- Closes the front of a drum motor's fixed casing and carries three bearings. Datum: the casing's end face, z = 0, gears toward +z, on the motor's axis.
- Casing: bore 88 mm, outside 104; M4 threads on a 96 mm circle at −90, −30, 30, 90 and 180°.
- Rotor bearing 17 × 35 × 10 at z −10 to 0, held both ways; the 16.8 mm rotor nose passes through.
- Gear-shaft bearings 10 × 26 × 8 at z 6 to 14, centred at (−24.7, 15.1) and (−24.9, −15.3).
- Gear housing's foot at z = 5, with 5 mm dowels on a 94 mm circle at −50 and 60°.
- A 10 mm lead tube arrives at (29, 0). An earth lug (M4) and a lead clip (M3) need fixing points on the motor side, at z = 0. Oil must pass.
- Winding head from z −11, bore 55; turning gears from z 15.
- Loads: 94 N m bending; up to 0.9 kN on each gear bearing, 2.1 kN if the belt jams.
- 3,000 a year.

Three bearings and two joints have to agree in one piece, so I die-cast it in A380 and turn it, then cut the gear housing's seat, both gear-bearing nests and the dowel holes in one set-up. The web is 5 mm, which fills the space between casing and gear housing.

A spigot 87.97 mm across and 4 mm long centres it in the casing. The rotor bearing sits in a nest 14.5 mm long, whose end enters the winding head's bore. The web is its shoulder, and a circlip groove at z −10 holds the other side.

The gear bearings stand in two 34 mm bosses with 4 mm of wall, down to 3.5 mm where the rotor's 25 mm hole trims them. The bosses merge, and 4.4 mm of metal stays between the nests. A 21 mm relief under each keeps the inner ring off the floor.

The screw holes follow the casing's uneven spacing, so the flange fits one way only. Two 10 mm holes pass oil. The earth screw gets a raised pad 2 mm high on the gear side, for 7 mm of thread; the clip screw is tapped straight into the web. The rotor bearing's nest has 2.5° of draft, the gear bosses 3°.

The model, in build123d:

```python
"""Front flange."""

from math import acos, cos, degrees, radians, sin, tan
from build123d import *
from build123d.topology import topo_explore_connected_faces

SHAFT_D = 25
WALL = 5
CABLE_BORE = 10.2
CLIP_ANGLE = 45
CLIP_R = 34.5
CLIP_SCREW_D = 3
ROTOR_BEARING = (17, 35, 10)
GEAR_BEARING = (10, 26, 8)
ROTOR_CLIP = (37, 1.5, 3.4, 5.4, 1.6)
SPIGOT_PLAY = 0.03
DOWEL_FREE = 5.03
CORE_D = 104
SCREW_CIRCLE = 96
SCREW_D = 4
SCREW_HOLE = 4.5
SPIGOT_L = 4
SPIGOT_BORE = 80
NEST_D = 43
NEST_L = 14.5
OIL_D = 10
OIL_R = 29
STATOR_D = 88
ROTOR_PINION, INPUT_WHEEL = (12, 1, 15, 0.3, 15), (44, 1, -15, -0.3, 12)
LAY_PINION, OUTPUT_WHEEL = (13, 1.25, -15, 0.3, 17), (34, 1.25, 15, -0.3, 14)
OUTPUT_PINION, RING = (15, 1.5, 0, 0.5, 19), (54, 1.5, 0, 0.5, 18)
NEST_BOSS_D = 34
RELIEF_D = 21
DOWEL_CIRCLE = 94
DOWEL_ANGLES = (-50, 60)
EARTH_R = 30
EARTH_ANGLE = -60
EARTH_H = 2
DRAFT = 2
CAST_R = 0.8
CASING_FRONT = 55
CASE_FOOT = CASING_FRONT + WALL
GEAR_SHAFTS = CASE_FOOT + 1


def polar(r, angle):
    return r * cos(radians(angle)), r * sin(radians(angle))


def spread(length, draft=DRAFT):
    """What a drafted round gains in diameter over a length."""
    return 2 * abs(length) * tan(radians(draft))


def pitch_d(gear):
    return gear[0] * gear[1] / cos(radians(gear[2]))


LAY_R = (pitch_d(ROTOR_PINION) + pitch_d(INPUT_WHEEL)) / 2
OUTPUT_R = (pitch_d(RING) - pitch_d(OUTPUT_PINION)) / 2
BETWEEN = (pitch_d(LAY_PINION) + pitch_d(OUTPUT_WHEEL)) / 2
APART = degrees(acos((LAY_R**2 + OUTPUT_R**2 - BETWEEN**2) / (2 * LAY_R * OUTPUT_R)))
LAY_XY, OUTPUT_XY = polar(LAY_R, 180 - APART / 2), polar(OUTPUT_R, 180 + APART / 2)
SCREWS = [polar(SCREW_CIRCLE / 2, a) for a in (-90, -30, 30, 90, 180)]  # the first four also hold the gear housing; the flange fits one way only
DOWELS = [polar(DOWEL_CIRCLE / 2, a) for a in DOWEL_ANGLES]
FRONT_HOLES, GUIDE_XY, EARTH_AT = [polar(OIL_R, a) for a in (-90, 90)], (OIL_R, 0), polar(EARTH_R, EARTH_ANGLE)
CLIP_AT = polar(CLIP_R, CLIP_ANGLE)


def revolved(outline):
    """A round body from its half section: corners are (diameter, z), or (diameter, z, chamfer or fillet, size)."""
    with BuildPart() as body:
        with BuildSketch(Plane.XZ) as section:
            with BuildLine():
                Polyline([(d / 2, z) for d, z, *_ in outline], close=True)
            make_face()
            for d, z, *corner in outline:
                if corner:
                    corner[0](section.vertices().sort_by_distance((d / 2, z))[0], corner[1])
        revolve(axis=Axis.Z)
    return body.part


def tube(bore, d, z0, z1, edge=0):
    corner = (chamfer, edge) if edge else ()
    return revolved([(bore, z0, *corner), (d, z0, *corner), (d, z1, *corner), (bore, z1, *corner)])


def rod(d, z0, z1):
    return tube(0, d, z0, z1)


def boss(d, tip, root, draft=DRAFT):
    return revolved([(0, tip), (d, tip), (d + spread(tip - root, draft), root), (0, root)])


def inside_corners(part):
    return ShapeList(edge for edge in part.edges() if len(topo_explore_connected_faces(edge)) == 2 and edge.is_interior)


def groove(clip, seat_d, z, way=1):
    return tube(*sorted((clip[0], seat_d)), z, z + way * clip[4])


FLANGE_WEB = [(NEST_D, -NEST_L), (NEST_D + spread(NEST_L, 2.5), 0, fillet, 1.5), (SPIGOT_BORE, 0, fillet, 1.5), (SPIGOT_BORE + spread(SPIGOT_L, 5), -SPIGOT_L)]
FLANGE_BORE = [(SHAFT_D, 0), (ROTOR_BEARING[1], 0), (ROTOR_BEARING[1], -NEST_L, chamfer, 0.6)]
NEST_FLOOR = GEAR_SHAFTS - CASING_FRONT
NEST_TOP = NEST_FLOOR + GEAR_BEARING[2]


def spigot(bore):
    return [(bore - SPIGOT_PLAY, -SPIGOT_L, chamfer, 0.5), (bore - SPIGOT_PLAY, 0), (CORE_D, 0, chamfer, 0.3)]


def bearing_nest(d, mouth, floor):
    lead_in = 0.5 if floor > mouth else -0.5
    return revolved([(0, mouth), (d + 1, mouth), (d, mouth + lead_in), (d, floor), (0, floor)])


def front_bosses():
    with BuildPart() as bosses:
        add(rod(CORE_D - 2, 1, WALL))
        with Locations(LAY_XY, OUTPUT_XY):
            add(boss(NEST_BOSS_D, NEST_TOP, WALL, 3))
        with Locations(EARTH_AT):
            add(boss(9, WALL + EARTH_H, WALL, 10))
        fillet(inside_corners(bosses.part), CAST_R)
    return bosses.part


with BuildPart() as flange:
    add(revolved(FLANGE_WEB + spigot(STATOR_D) + [(CORE_D, WALL), (SHAFT_D, WALL)] + FLANGE_BORE))
    add(groove(ROTOR_CLIP, ROTOR_BEARING[1], -ROTOR_BEARING[2], -1), mode=Mode.SUBTRACT)
    add(front_bosses())
    Hole(SHAFT_D / 2)
    with Locations(LAY_XY, OUTPUT_XY):
        add(bearing_nest(GEAR_BEARING[1], NEST_TOP, NEST_FLOOR), mode=Mode.SUBTRACT)
        add(rod(RELIEF_D, WALL, NEST_FLOOR), mode=Mode.SUBTRACT)
    for places, d in (SCREWS, SCREW_HOLE), (DOWELS, DOWEL_FREE), (FRONT_HOLES, OIL_D), ([GUIDE_XY], CABLE_BORE), ([EARTH_AT], SCREW_D), ([CLIP_AT], CLIP_SCREW_D):
        with Locations(places):
            Hole(d / 2)

result = flange.part
```
